Middle of three sliding members in an indoor server rail; 60,000 a year. Datum (mm): x centre line, y front end, z chassis side.
- 494 long, within z 0–8.5. Runs on 3 mm balls at z 4: x ±10.8 inside, ±16.4 outside.
- Bears 63 Nm about z at y 281.
- A fixed stop, x ±5, down to z 7.0, halts it at y 355.5 with 200 N.
- A fixed tab, x −1.3 to 0.3, down to z 7.0, passes over y 180–455; right out, the lock lever's pawl stands before it, at y 448.7.
- Keeps a ball cage, floor z 4.95–5.25, between y 42.5 and 369.5.
- Keeps the outer balls' plastic strips, which reach back to y 488, from leaving at the rear.
- Lock lever beneath: 3 mm rivet at y 412; pawl through x −7 to 1, y 439–447.5; spring hooks at x −3.4, y 435.7 and, swinging, x 0.5–7, y 434–437.
- Stop plate above: 3 mm rivets at y 9, 22.5; tabs through x −6.2, y 3–11 and x 6.2, y 21–28.
- Guide beneath: barbs x ±5.6, y 13.5–18; finger x −5.6, y 30–48.5.
- Inner member pushes it home at x −2.3, y 477, z 0–1.2.

The ball rows are 5.6 mm apart, which leaves 2.6 mm between the balls. Strip of 1.2 mm folded back on itself nearly fills that with two plies and gives a raceway on each side. The fold's inside radius is 0.6 mm.

The section modulus is about 424 mm³ (estimate), so 63 Nm gives 148 MPa. I choose quarter-hard DC01 with a yield of 310 MPa, which still takes the fold. One constant section suits roll forming, with the openings punched first and zinc plating after.

The web's centre is sunk 1.3 mm, to z 6.7, so the fixed stop passes over it. Two wings raised to z 8 meet that stop on at least 3.3 × 1.0 mm each, 30 MPa at 200 N. Half-sheared pegs, 0.7 mm high, stop the cage. A tab bent down to z 0.4 takes the inner member's push. The lock rivet's hole is countersunk on top, so its tail ends flush.

The model, in FreeCAD:

```python
"""Middle member."""

from math import acos, copysign, cos, degrees, radians, sin
import FreeCAD as App
import Part
from FreeCAD import Vector

T = 1.2
THICK = 10
MIDDLE_L = 494
MIDDLE_STROKE, INNER_STROKE = 270, 250
BALL_Z = 4
RACE_R = 1.53
INNER_ROW, OUTER_ROW = 10.8, 16.4  # centre line to the rows of balls
SLANT = 60
LIP = 35
FOLD_R = 0.6
MIDDLE_TOP, FLOOR_TOP, FLOOR_HALF, FLOOR_SLOPE = 8, 6.7, 5.5, 25  # the middle member's web and its sunk centre
FLOOR_Z = FLOOR_TOP - T
PASS = 0.3  # room between pieces that pass or enter each other
LUG_D, LUG_H, LUG_IN = 2, 0.8, 3  # half sheared into the outer raceways, to keep the outer balls' strips in
SLOT_T = 1.1  # width of the slots that are punched round tabs and stops, in thicknesses
TIGHT_K = 0.38  # where the neutral layer lies in a bend of one thickness or less
TAB_Y = (180, 185)
STOP_Y = (75.5, 85.5)
ACCESS_D, ACCESS = 8.5, [60, 92]
OVAL_L, OVAL_W, OVALS = 10, 7.5, [77, 128]
PEG_Y, PEG_D, PEG_H = 41, 3, 0.7  # the cage's front stop, half sheared
WINDOW_X, WINDOW_RAMP = 4.4, 1.3  # windows end this far up the shoulder, clear of its second bend
WINDOWS = [(-1, 2.7, 11.3), (-1, 13.2, 18.5), (1, 13.2, 18.5), (1, 20.7, 28.3), (-1, 28.5, 49)]  # side, from, to
WING_X, WING_Y = 2, (STOP_Y[1] + MIDDLE_STROKE, STOP_Y[1] + MIDDLE_STROKE + 10)  # two wings, raised from the sunk centre, meet the out-stop
SPINE = WING_X - SLOT_T * T  # half of the floor that is left between them
PUSH_X, PUSH_Y, PUSH_Z = -3.5, (477, 486), 0.4  # root, ends and tip of the tab by which the inner member pushes it home
GROUPS = 6
GROUP_PITCH = 31
CAGE_END = 4
CAGE_L = GROUPS * GROUP_PITCH + 2 * CAGE_END
CAGE_Y = 49.5 + INNER_STROKE / 2  # at lock-out it waits just behind the guide's finger
CAGE_STOP_Y = CAGE_Y + CAGE_L + PEG_D / 2 + 1  # its rear stop
RIVET_HOLE = 3.1
RIVETS = [9, 22.5]
LOCK_PLAY = 1.3
PAWL_END = (-1.8, 36.5)
PAWL_FACE = PAWL_END[1] + 0.2  # the pawl's end is ground to lie flat on the outer member's fixed tab when locked, so that a push can't cam it out
LOCK_Y = TAB_Y[0] + MIDDLE_STROKE - LOCK_PLAY - PAWL_FACE
LOCK_WINDOW_X, LOCK_WINDOW = 1, (LOCK_Y + 27, LOCK_Y + 35.5)
LOCK_WIRE = 1.4
LOCK_BOW = 2.75
LOCK_LEG = 21
LOCK_SPREAD = 2
LOCK_KNEE = 2 * LOCK_WIRE
HOOK_HOLE = 1.7
HOOK_WINDOW_X, HOOK_WINDOW = 0.5, (LOCK_Y + 22.2, LOCK_Y + 25.2)  # in the middle member: the lock's hook swings in it
SEAT_X = -LOCK_BOW - (LOCK_LEG + LOCK_KNEE) * sin(radians(LOCK_SPREAD))
SEAT_AT = (SEAT_X + (HOOK_HOLE - LOCK_WIRE) / 2, LOCK_Y + LOCK_LEG + LOCK_KNEE - 0.1)
SINK_D = 4.4  # the lock rivet ends flush


def slanted_leg(start, top, row, t):
    """The rest of a web, its corner and the slant down to a raceway."""
    a, corner, race = radians(SLANT), 1.5 * t, RACE_R + t / 2
    slant = (top - t / 2 - BALL_Z - race * cos(a) - corner * (1 - cos(a))) / sin(a)
    return (row + (race - corner) * sin(a) - slant * cos(a) - start, -SLANT, t), slant


def joggle(half, rise, angle, r, t):
    """A flat centre and the two bends that step up from it; and where they end."""
    a, turn = radians(angle), 2 * r + t
    ramp = (rise - turn * (1 - cos(a))) / sin(a)
    return [(half, angle, r), (ramp, -angle, r)], half + turn * sin(a) + ramp * cos(a)


floor, SHOULDER_X = joggle(FLOOR_HALF, MIDDLE_TOP - FLOOR_TOP, FLOOR_SLOPE, FOLD_R, T)
fold = degrees(acos((OUTER_ROW - INNER_ROW) / 2 / (RACE_R + T + FOLD_R)))
middle_web, middle_slant = slanted_leg(SHOULDER_X, MIDDLE_TOP, INNER_ROW, T)
MIDDLE_BENDS = [*floor, middle_web, (middle_slant, SLANT - 90 - fold, RACE_R),
                (0, 2 * (90 + fold), FOLD_R), (0, -fold - LIP, RACE_R)]


def line(a, b):
    return Part.LineSegment(a, b).toShape()


def arc(a, middle, b):
    return Part.Arc(a, middle, b).toShape()


def bend_points(t, side, z, bends):
    """For each bend, on the face at height side in the sheet: its flat's start, then the arc's start, middle and end."""
    at, way, points = Vector(0, 0, z + side), 0, []
    for flat, angle, r in bends:
        start = at + Vector(flat * cos(way), 0, flat * sin(way))
        radius = copysign(r + (t - side if angle > 0 else side), angle)
        turn = radians(angle)
        middle, end = [
            start + Vector(radius * (sin(way + a) - sin(way)), 0, radius * (cos(way) - cos(way + a)))
            for a in (turn / 2, turn)
        ]
        points.append((at, start, middle, end))
        at, way = end, way + turn
    return points


def channel(t, z, bends, length):
    """A symmetric section of thickness t, its centre's underside at z, from y = 0 to length."""
    under, upper = [bend_points(t, side, z, bends) for side in (0, t)]
    edges = []
    for (flat, _, _), (flat_start, arc_start, middle, arc_end) in zip(bends, under):
        if flat:
            edges.append(line(flat_start, arc_start))
        edges.append(arc(arc_start, middle, arc_end))
    edges.append(line(under[-1][-1], upper[-1][-1]))
    for (flat, _, _), (flat_start, arc_start, middle, arc_end) in zip(bends[::-1], upper[::-1]):
        edges.append(arc(arc_end, middle, arc_start))
        if flat:
            edges.append(line(arc_start, flat_start))
    edges.append(line(upper[0][0], under[0][0]))
    half = Part.Face(Part.Wire(edges)).extrude(Vector(0, length, 0))
    return half.fuse(half.mirror(Vector(0, 0, 0), Vector(1, 0, 0))).removeSplitter()


def block(x, y, z):
    """A box between two values on each axis."""
    return Part.makeBox(
        abs(x[1] - x[0]), abs(y[1] - y[0]), abs(z[1] - z[0]), Vector(min(x), min(y), min(z))
    )


def hole(x, y, d):
    return Part.makeCylinder(d / 2, THICK, Vector(x, y, 0))


def oval(y):
    """A slot along y, centred on the centre line."""
    r, s = OVAL_W / 2, (OVAL_L - OVAL_W) / 2
    a, b, c, d = Vector(r, y - s, 0), Vector(r, y + s, 0), Vector(-r, y + s, 0), Vector(-r, y - s, 0)
    edges = [line(a, b), arc(b, Vector(0, y + s + r, 0), c), line(c, d), arc(d, Vector(0, y - s - r, 0), a)]
    return Part.Face(Part.Wire(edges)).extrude(Vector(0, 0, THICK))


def slotted(ys, t):
    """The ends of a tab or stop, with the slot that is punched beyond each."""
    return ys[0] - SLOT_T * t, ys[1] + SLOT_T * t


def ear_length(t, top, tip):
    return radians(90) * (t / 2 + TIGHT_K * t) + top - 1.5 * t - tip


def ear(t, top, x, ys, tip):
    """The opening round a tab whose root is at x, and the tab, bent down to the height tip."""
    opening = block((x, x + ear_length(t, top, tip) + SLOT_T * t), slotted(ys, t), (top - t, top))
    inner, outer, leg = t / 2, 1.5 * t, top - 1.5 * t - tip
    c = cos(radians(45))
    root = Vector(x, ys[0], top - outer)
    a, b, b_mid, d, e, f, g, g_mid = [
        root + Vector(u, 0, v)
        for u, v in (
            (0, inner), (0, outer), (outer * c, outer * c), (outer, 0),
            (outer, -leg), (inner, -leg), (inner, 0), (inner * c, inner * c),
        )
    ]
    edges = [line(a, b), arc(b, b_mid, d), line(d, e), line(e, f), line(f, g), arc(g, g_mid, a)]
    tab = Part.Face(Part.Wire(edges)).extrude(Vector(0, ys[1] - ys[0], 0))
    return opening, tab


def lugs(x, y, length):
    """A pin of the lugs' size on each side, from x outward."""
    return [Part.makeCylinder(LUG_D / 2, length, Vector(s * x, y, BALL_Z), Vector(s, 0, 0)) for s in (-1, 1)]


slope = radians(FLOOR_SLOPE)
rim = [
    (FLOOR_HALF + WINDOW_RAMP * cos(slope) - v * sin(slope),
     FLOOR_TOP + FOLD_R + WINDOW_RAMP * sin(slope) + v * cos(slope))
    for v in (-2 * T, 0)
]  # the windows' outer edge is square to the shoulder
opening, tab = ear(T, FLOOR_TOP, PUSH_X, PUSH_Y, PUSH_Z)
windows = [(s, WINDOW_X, y) for s, *y in WINDOWS] + [(-1, -LOCK_WINDOW_X, LOCK_WINDOW), (1, HOOK_WINDOW_X, HOOK_WINDOW)] + [(s, SPINE, slotted(WING_Y, T)) for s in (-1, 1)]

member = channel(T, FLOOR_Z, MIDDLE_BENDS, MIDDLE_L)
holes = [hole(0, y, ACCESS_D) for y in ACCESS]
holes += [oval(y) for y in OVALS]
holes += [hole(0, y, RIVET_HOLE) for y in [*RIVETS, LOCK_Y]]
holes.append(hole(*SEAT_AT, HOOK_HOLE))
member = member.cut(holes)
member = member.cut(Part.makeCone(0, SINK_D / 2, SINK_D / 2, Vector(0, LOCK_Y, FLOOR_TOP - SINK_D / 2)))
member = member.cut(opening).fuse(tab)
for side, x, (start, end) in windows:
    corners = [Vector(side * u, start, z) for u, z in ((x, BALL_Z), *rim, (x, MIDDLE_TOP))]
    outline = Part.makePolygon(corners + corners[:1])
    member = member.cut(Part.Face(outline).extrude(Vector(0, end - start, 0)))

# the stops are pressed once the cage is in; the lugs are punched from inside, through both plies of the fold
for s in (-1, 1):
    member = member.cut(block((s * WING_X, s * SHOULDER_X), WING_Y, (0, THICK)))
    member = member.fuse(block((s * (WING_X - PASS), s * SHOULDER_X), WING_Y, (MIDDLE_TOP - T, MIDDLE_TOP)))
member = member.fuse(lugs(INNER_ROW + RACE_R + LUG_H, MIDDLE_L - LUG_IN, OUTER_ROW - INNER_ROW - 2 * RACE_R))
member = member.cut(lugs(INNER_ROW, MIDDLE_L - LUG_IN, RACE_R + LUG_H))
pegs = [PEG_Y, CAGE_STOP_Y]
member = member.fuse([Part.makeCylinder(PEG_D / 2, PEG_H, Vector(0, y, FLOOR_Z - PEG_H)) for y in pegs])
member = member.cut([Part.makeCylinder(PEG_D / 2, PEG_H, Vector(0, y, FLOOR_TOP - PEG_H)) for y in pegs])

result = member.removeSplitter()
Part.show(result)
```
